A spraying quadcopter's hood has openings on its deck for the battery and its release button. This cover closes them round both. Datum: the middle of the four posts; heights are in mm from the deck.

- Posts with M4 threads stand at 75 left and right, 83 ahead and behind, with tops at 16.
- The battery, 160 × 98 with corners of radius 6, passes 8 ahead of the datum. Its lid, 176 × 110, has its underside at 20.
- The battery well's rim reaches 15.8.
- The button, 18 across, is 104 ahead.
- The hood's openings reach 87 to each side, and from 120 ahead to 48 behind.
- The deck is flat for 110 to each side. A round filler collar, 98 across, is centred 272 ahead.
- Shed rain and wash water; years of sun.
- 200 a year.

A shallow, large skin at 200 a year suits vacuum forming: one open tool, and a router for the holes. ASA is chosen because it stands sun without paint.

The roof is pinned between neighbours. Its 2 mm skin lies from 16 to 18, on the posts, just over the well's rim and 2 under the battery's lid. That lid overlaps the battery opening, so rain meets no open edge there from above.

The opening leaves 0.8 round the battery; the button's hole is 20 across. Four 4.5 mm holes take the post screws.

The foot is 220 wide and ends just short of the filler collar. It stands 0.3 over the deck, so the cover rests on its posts and not on its rim. The sides lean 13 over a height of 18, which frees the part from its tool. A low dome, 25 high, rises behind the battery.

CAD program (build123d, mm):

```python
"""Top cover. The middle of the four posts is at x = y = 0, ahead is -y, and the deck is at z = 474."""

from functools import cache
from build123d import *

CLEAR = {3: 3.4, 4: 4.5, 5: 5.5, 6: 6.6}
EDGE_REACH = 0.48  # the share of a side that a rounded corner may take
SHELL = 2
DECK_Z = 474
COVER_Z = 492
COVER_FOOT = [(0, -224, 28), (62, -190, 32), (110, -130, 30), (110, 176, 44), (0, 216, 48)]
COVER_SLOPE, COVER_GAP, DOME_Y, DOME_R, DOME_H = 13, 0.3, 124, 60, 25
POSTS = [(x, y) for x in (75, -75) for y in (83, -83)]
BATTERY = (160, 98, 232)
BATTERY_Y = -8
BATTERY_R = 6
WELL_PLAY = 0.8
BUTTON_Y = -104
BUTTON_D = 18
ON_FLOOR = (Align.CENTER, Align.CENTER, Align.MIN)
UP = (0, 0, 1)
DOWN = (0, 0, -1)


def facing(at, way):
    """The place whose z axis points along way."""
    return Plane(at, x_dir=(0, 1, 0) if abs(Vector(way).X) > 0.99 else None if Vector(way).X else (1, 0, 0), z_dir=way).location


def boss(at, way, d, length, mode=Mode.ADD):
    with Locations(facing(at, way)):
        Cylinder(d / 2, length, align=ON_FLOOR, mode=mode)


def bore(at, way, d, depth, lead_in=0):
    boss(at, way, d, depth, Mode.SUBTRACT)
    if lead_in:
        with Locations(facing(at, way)):
            Cone(d / 2 + lead_in, d / 2, lead_in, align=ON_FLOOR, mode=Mode.SUBTRACT)


def edges_at(part, z):
    return [edge for edge in part.edges() if all(abs((edge @ t).Z - z) < 0.01 for t in (0, 0.5, 1))]


def ring(half, z, inset=0):
    """A closed line of corners at height z, from its half on +x, drawn in by inset."""
    corners = [*half, *[(-x, y, reach) for x, y, reach in half[::-1] if x]]
    points, out = [Vector(x, y, z) for x, y, _ in corners], []
    for k, point in enumerate(points):
        a, b = (Vector(UP).cross(side).normalized() for side in (point - points[k - 1], points[(k + 1) % len(points)] - point))
        out.append((point + (a + b) * (inset / (1 + a.dot(b))), corners[k][2]))
    return out


def skin(rings, blends, wall=0):
    """A skin through rings of corners, rounded along each ring and, over the lengths in blends, from one ring to the next.
    The first and last ring only lead it off. Gives its first edge, its faces and its last edge; with wall, those of the inside."""

    def corner(before, point, after, reach):
        a, b = (point + (other - point) * min(EDGE_REACH, reach / (other - point).length) for other in (before, after))
        return [a, point, b]

    def through(a, middle, b):
        return [a, middle * 2 - (a + b) / 2, b]

    count, net = len(rings[0]), []
    for below, here, above, blend in zip(rings, rings[1:], rings[2:], blends):
        lines = list(zip(*[corner(a[0], b[0], c[0], blend) for a, b, c in zip(below, here, above)]))
        patches = [[corner(line[k - 1], line[k], line[(k + 1) % count], here[k][1]) for line in lines] for k in range(count)]
        for k, patch in enumerate(patches if wall else []):
            face = Face.make_bezier_surface(patch)
            inside = [through(*[face.position_at(u, v) + face.normal_at(u, v) * wall for v in (0, 0.5, 1)]) for u in (0, 0.5, 1)]
            patches[k] = list(zip(*[through(*column) for column in zip(*inside)]))
        net += [[point for patch in patches for point in patch[row]] + [patches[0][row][0]] for row in range(3)]
    net[0] = [Vector(point.X, point.Y, net[0][0].Z) for point in net[0]]
    spans = lambda n: [(k, k + 3 - k % 3 // 2) for k in range(n - 1) if k % 3 != 1]
    faces = [Face.make_bezier_surface([row[c:d] for row in net[a:b]]) for a, b in spans(len(net)) for c, d in spans(len(net[0]))]
    first, last = (Wire([Edge.make_bezier(*row[c:d]) for c, d in spans(len(row))]) for row in (net[0], net[-1]))
    return first, faces, last


def closed(first, faces, last):
    return Solid(Shell([Face(first), *faces, Face(last)])).fix()


@cache
def cover_body(wall=0):
    lean = lambda z: (z - DECK_Z) * COVER_SLOPE / (COVER_Z - DECK_Z)
    sides = [ring(COVER_FOOT, z, lean(z)) for z in (DECK_Z - 8, DECK_Z - 4, COVER_Z)]
    sphere = (DOME_R**2 + DOME_H**2) / (2 * DOME_H)
    with BuildPart() as body:
        add(closed(*skin([*sides, ring(COVER_FOOT, COVER_Z, COVER_SLOPE + 12)], (20, 5), wall)))
        with Locations((0, DOME_Y, COVER_Z + DOME_H - sphere)):
            Sphere(sphere - wall, arc_size1=40, align=None)
        fillet([edge for edge in edges_at(body.part, COVER_Z - wall) if edge.geom_type == GeomType.CIRCLE], 15 + wall)
    return body.part


def cover_openings():
    with BuildSketch() as openings:
        with Locations((0, BATTERY_Y)):
            RectangleRounded(BATTERY[0] + 2 * WELL_PLAY, BATTERY[1] + 2 * WELL_PLAY, BATTERY_R + WELL_PLAY)
        with Locations((0, BUTTON_Y)):
            Circle(BUTTON_D / 2 + 1)
    return openings.sketch


@cache
def make_top_cover():
    with BuildPart() as cover:
        add(cover_body())
        add(cover_body(SHELL), mode=Mode.SUBTRACT)
        split(bisect_by=Plane.XY.offset(DECK_Z + COVER_GAP))
        extrude(Plane.XY.offset(COVER_Z) * cover_openings(), 2 * SHELL, both=True, mode=Mode.SUBTRACT)
        for x, y in POSTS:
            bore((x, y, COVER_Z), DOWN, CLEAR[4], SHELL)
    return cover.part


result = make_top_cover()
```
